Each end of every stator tooth in a servo motor needs an insulator that turns the wire round the iron's edge and keeps the coil in place, 144,000 a year. With z = 0 on the core's end face and radii from the motor axis, the tooth is 7 mm wide from radius 28.6 to 45.3, slot liners 0.5 mm thick stand 3 mm out along both its flanks, and the core has a hole 1.6 mm radially by 3 mm across at radius 48. The coil is 60 turns of 0.85 mm wire; its two ends leave 3 mm either side of the centreline, at radius 47, for a board resting at z = 12, where they are soldered. The room runs from radius 26.5 to 50, and the winding reaches about 120 °C.

Wire tension, 120 °C and soldering close by call for a stiff, heat-proof plastic: PPS-GF40, injection-moulded and parted at the face that lies on the core.

A saddle 5 mm high carries the turns, its top edges rounded by 1.5 mm so that the enamel isn't bent sharply. It is 0.05 mm inside the tooth's flank on each side, so the liners can lap it. It is hollow underneath, with walls near 1.2 mm, to avoid sinks.

The inner cheek is 8 mm high and 9.6 mm wide, and keeps the turns out of the bore. The outer one is 12 mm high and 20 mm wide, because the coil is widest there; its top also supports the board. Two notches in it lead the wire ends out.

A flat-sided peg, 1.5 x 2.9 mm and 2 mm long, places the cap. Its 0.1 mm of play alone would let the cap turn by 2° either way, which is 0.7 mm at the inner cheek; the liners' ends, 0.05 mm from the saddle's sides, keep it in line with its tooth.

The part in FreeCAD (millimetres):

```python
"""Tooth cap."""

import math
import FreeCAD as App
import Part
from FreeCAD import Vector

SLOTS = 12
SLOT_PITCH = 360 / SLOTS
TOOTH_W, TOOTH_NECK, TOOTH_ROOT = 7, 28.6, 45.3  # neck and root from the axis
SLOT_MOUTH = 3
TIP_BACK = 27.6
PEG_R, PEG_HOLE, PEG_PLAY, PEG_L = 48, (1.6, 3), 0.1, 2
CAP_WALL, CAP_H, CAP_W, CAP_FOOT_W, CAP_FOOT_TO, CAP_PLAY = 1.2, 12, 20, 12, 49.3, 0.05
CAP_INNER_H, CAP_INNER_W, CAP_INNER_FROM = 8, 9.6, 26.8
SADDLE_H, SADDLE_R = 5, 1.5
WIRE_D = 0.85
TAIL_SIDE = 3
TAIL_LOW = 7.5


def turned(x, y, degrees):
    c, s = math.cos(math.radians(degrees)), math.sin(math.radians(degrees))
    return x * c - y * s, x * s + y * c


def lean(height, degrees):
    return height * math.tan(math.radians(degrees))


def inward_normals(corners, i):
    """Inward normals of the two sides that meet at corner i; the corners run counterclockwise."""
    before, at, after = [Vector(*corners[j % len(corners)][:2], 0) for j in (i - 1, i, i + 1)]
    return [Vector(-d.y, d.x, 0).normalize() for d in (at - before, after - at)]


def inset(corners, distance):
    """The corners with every side moved in by distance."""
    moved = []
    for i, corner in enumerate(corners):
        n1, n2 = inward_normals(corners, i)
        p = Vector(*corner[:2], 0) + (n1 + n2) * (distance / (1 + n1.dot(n2)))
        moved.append((p.x, p.y, *[radius - distance for radius in corner[2:]]))
    return moved


def outline(corners, placement=App.Placement()):
    """A closed wire through corners (x, y) or (x, y, radius)."""
    ends, arcs = [], []
    for i, corner in enumerate(corners):
        p = Vector(*corner[:2], 0)
        if len(corner) > 2:
            radius = corner[2]
            n1, n2 = inward_normals(corners, i)
            centre = p + (n1 + n2) * (radius / (1 + n1.dot(n2)))
            start, end = centre - n1 * radius, centre - n2 * radius
            middle = centre + (p - centre).normalize() * radius
            ends.append((start, end))
            arcs.append(Part.Arc(start, middle, end).toShape())
        else:
            ends.append((p, p))
            arcs.append(None)
    edges = []
    for i, arc in enumerate(arcs):
        if arc:
            edges.append(arc)
        edges.append(Part.LineSegment(ends[i][1], ends[(i + 1) % len(ends)][0]).toShape())
    wire = Part.Wire(edges)
    wire.Placement = placement
    return wire


def yz_plane(x):
    return App.Placement(Vector(x, 0, 0), App.Rotation(Vector(1, 1, 1), 120))


def drafted(corners, height, angle):
    """An outline drawn out along Z by height, up or down, with walls that lean in by angle."""
    end = inset(corners, lean(abs(height), angle))
    end_placement = App.Placement(Vector(0, 0, height), App.Rotation())
    return Part.makeLoft([outline(corners), outline(end, end_placement)], True, True)


def both_sides(corners):
    return corners + [(-c[0], *c[1:]) for c in reversed(corners)]


def top_and_bottom(corners):
    return [(c[0], -c[1], *c[2:]) for c in reversed(corners)] + corners


def rounded_rectangle(length, width, radius):
    return [(x * length / 2, y * width / 2, radius) for x, y in ((1, 1), (-1, 1), (-1, -1), (1, -1))]


def slot_wall():
    """One side of a slot that lies along +X: the back of the tooth tip, the neck and the root."""
    flank = [turned(r, TOOTH_W / 2, -SLOT_PITCH / 2) for r in (TOOTH_NECK, TOOTH_ROOT)]
    return [(TIP_BACK, -SLOT_MOUTH / 2), *flank]


def cap_body():
    """A tooth cap's saddle, two cheeks and foot. It keeps within its tooth's outline, so that the liners' ends lap it on both sides."""
    neck, root, half, draft = TOOTH_NECK - CAP_PLAY, TOOTH_ROOT + CAP_PLAY, TOOTH_W / 2 - CAP_PLAY, 0.5
    tip_x, tip_y = turned(*slot_wall()[0], SLOT_PITCH / 2)
    shoulder = neck - (TOOTH_NECK - tip_x) * (CAP_INNER_W / 2 - half) / (tip_y - TOOTH_W / 2)

    saddle_corners = both_sides([(half, 0), (half - lean(SADDLE_H, draft), SADDLE_H, SADDLE_R)])
    saddle = Part.Face(outline(saddle_corners, yz_plane(neck - CAP_WALL / 2)))
    saddle = saddle.extrude(Vector(root - neck + CAP_WALL, 0, 0))
    inner_cheek = top_and_bottom([(neck, half - 0.1), (shoulder, CAP_INNER_W / 2), (CAP_INNER_FROM, CAP_INNER_W / 2)])
    outer_cheek = top_and_bottom([(root + CAP_WALL, CAP_W / 2), (root, CAP_W / 2)])
    foot = top_and_bottom([(CAP_FOOT_TO, CAP_FOOT_W / 2, 1), (root + CAP_WALL / 2, CAP_FOOT_W / 2)])
    body = saddle.multiFuse([
        drafted(inner_cheek, CAP_INNER_H, draft),
        drafted(outer_cheek, CAP_H, draft),
        drafted(foot, CAP_WALL, 2 * draft),
    ]).removeSplitter()

    # Notches that lead the coil's two ends out
    for side in (TAIL_SIDE, -TAIL_SIDE):
        low, gap = TAIL_LOW - WIRE_D / 2 - 0.2, WIRE_D / 2 + 0.2
        notch = [(side - gap, low), (side + gap, low), (side + gap + 0.3, CAP_H), (side - gap - 0.3, CAP_H)]
        body = body.cut(Part.Face(outline(notch, yz_plane(root))).extrude(Vector(CAP_WALL, 0, 0)))
    return body


hollow = rounded_rectangle(TOOTH_ROOT - TOOTH_NECK, TOOTH_W - 2 * CAP_WALL, 1)
hollow = drafted(hollow, SADDLE_H - CAP_WALL, 4).translated(Vector((TOOTH_NECK + TOOTH_ROOT) / 2, 0, 0))
cap = cap_body().cut(hollow)

# A flat-sided peg places the cap; the liners' ends keep it in line with its tooth
peg_x, peg_y = [(side - PEG_PLAY) / 2 for side in PEG_HOLE]
peg = drafted(top_and_bottom([(peg_x, peg_y), (-peg_x, peg_y)]), -PEG_L, 1).translated(Vector(PEG_R, 0, 0))
cap = cap.fuse(peg).removeSplitter()
cap = cap.makeChamfer(0.3, [e for e in cap.Edges if e.CenterOfMass.z < -PEG_L + 0.01])

result = cap
Part.show(result)
```
